Inside a switch's over-centre drive, a compression spring pushes on a crank, and this part runs through the spring to keep it from buckling while the whole strut swings 10° each way about its anchor. Distances are from the anchor, a 16.04 mm bar that is to be fixed in this part: the shaft, 14 mm across, is at 225 mm, and the crank's 12 mm pin circles it at 40 mm radius, 70° either side of the line to the anchor, between two crank plates 9 mm apart. The spring is 36 mm outside and 23.4 mm inside, rests on this part at 18 mm and pushes with 0.82 kN at rest and 2.07 kN at dead centre, its other end bearing on a sliding seat whose slot is cut to suit; 200 are needed a year, for use in dry SF6.

The crank plates leave 9 mm, so the guide is 8 mm plate, laser-cut in C45 to stand the rubbing of seat and pin. A blade 20 mm wide measures 21.5 mm over its corners and passes through the 23.4 mm spring with about 1 mm all round.

At the anchor it widens to 34 mm, and the step is the spring's seat. Its two shoulders carry 2,070 / (2 × 8 × 4.3) = 30 MPa. The reamed 16 mm hole grips the slightly larger anchor bar and has 9 mm of steel on each side.

The far end is a fork, which keeps the strut pointed at the crank pin. The pin comes as near as 185 mm from the anchor and moves out to 215 mm, so the 13.2 mm slot starts at 177.5 mm and the prongs end at 217 mm. That just keeps the pin between them at rest, yet clears the shaft throughout the swing. At dead centre the shaft faces the open slot, 3.4 mm from the prongs; they pass it closest about 2.4° to either side, by 0.8 mm.

The part in OpenSCAD (millimetres):

```openscad
// Spring guide. About its anchor; the crank pin runs in the fork at its far end, which just clears the shaft.

$fn = 96;

JOURNAL_D = 14;
PIVOT_D = 16;
SNAP_R = 40;
SNAP_REACH = 225;
SNAP_SEAT = 18;
SNAP_HALF = 70;
SNAP_L = norm([SNAP_REACH - SNAP_R * cos(SNAP_HALF), SNAP_R * sin(SNAP_HALF)]);
SNAP_STROKE = SNAP_L + SNAP_R - SNAP_REACH;
EYE_T = 8;
GUIDE_W = 20;
tip = SNAP_REACH - JOURNAL_D / 2 - 1;

// A rectangle with corner radius r; at half the width it is a slot.
module oblong(w, h, r) {
    hull()
        for (x = [-1, 1], y = [-1, 1])
            translate([x * (w / 2 - r), y * (h / 2 - r)])
                circle(r);
}

rotate([90, 0, 90])
    linear_extrude(EYE_T, center = true)
        difference() {
            union() {
                translate([(SNAP_SEAT - 17) / 2, 0])
                    oblong(SNAP_SEAT + 17, 34, 1);
                translate([tip / 2, 0])
                    oblong(tip, GUIDE_W, 1);
            }
            translate([SNAP_L, 0])
                oblong(2 * SNAP_STROKE + 15, 13.2, 6.6);
            circle(d = PIVOT_D);
        }
```
